This part couples the blade disc to the cutter motor, which turns at 2,800 rpm. The motor gives 0.26 N m at peak, but an emergency stop brakes with about 1.1 N m.

Count downward from the shoulder on the motor's 8 mm shaft. Below the shoulder comes a 5 mm square with 1 mm corner radii, 12.5 mm long, then an M5 thread to 21.5 mm for a washer, 10 mm across, and a lock nut.

The disc's upper face lies at 10.5 mm and is flat to 42 mm across. It is 2.5 mm thick, with a 14.2 mm centre hole and four 4.5 mm holes on a 25 mm circle for M4 x 10 screws from below. Fixed screw heads hang 1.8 mm above the shoulder's level. It gets wet. 100,000 a year.

The braking torque decides the material. On the square it makes about 1,100 / (12.5 x 3²/3) = 29 MPa. A plastic hub would creep under that and work loose; 6061-T6 yields at about 270 MPa, weighs little and stands wet grass.

The body is 36 mm across and 10.5 mm thick. That gives the disc a broad seat, and the four M4 threads take 7.5 mm of screw. Its top lies level with the shaft's shoulder, so it stays clear of the screw heads above.

A 14 mm spigot, 2.5 mm long, centres the disc. It also carries the nut's washer just below the end of the square, so the nut draws the hub up against the shoulder.

Spigot, seat and pilot hole are turned in one chucking and so run true to each other. The square is then broached right through, with 0.04 mm of play.

The model, in OpenSCAD:

```openscad
// Hub. The motor's square drives it, and a lock nut draws it up against the shaft's shoulder.
//
// z points up along the shaft, and the shoulder lies at z = 85.5.

$fn = 96;

HUB_D = 36;
HUB_Z = [75, 85.5];
DISC_SCREW_R = 12.5;
HUB_SPIGOT = 2.5;
SQUARE = 5;
SQUARE_R = 1;
SQUARE_PLAY = 0.04;

low = HUB_Z[0];
high = HUB_Z[1];

module pin(x, y, z0, z1, d) {
    translate([x, y, min(z0, z1)])
        cylinder(d = d, h = abs(z1 - z0));
}

module disc_screws() {
    for (a = [45 : 90 : 315])
        pin(DISC_SCREW_R * cos(a), DISC_SCREW_R * sin(a), low - HUB_SPIGOT - 1, high + 1, 4);  // M4
}

module hub_profile() {
    r = HUB_D / 2;
    polygon([
        [0, low - HUB_SPIGOT],
        [6.5, low - HUB_SPIGOT],
        [7, low - HUB_SPIGOT + 0.5],
        [7, low],
        [r - 0.5, low],
        [r, low + 0.5],
        [r, high - 0.5],
        [r - 0.5, high],
        [0, high]
    ]);
}

module drive_square() {
    offset(r = SQUARE_R)
        offset(delta = -SQUARE_R)
            square(SQUARE + SQUARE_PLAY, center = true);
}

difference() {
    rotate_extrude()
        hub_profile();
    translate([0, 0, low - HUB_SPIGOT - 1])
        linear_extrude(height = high - low + HUB_SPIGOT + 2)
            drive_square();
    disc_screws();
}
```
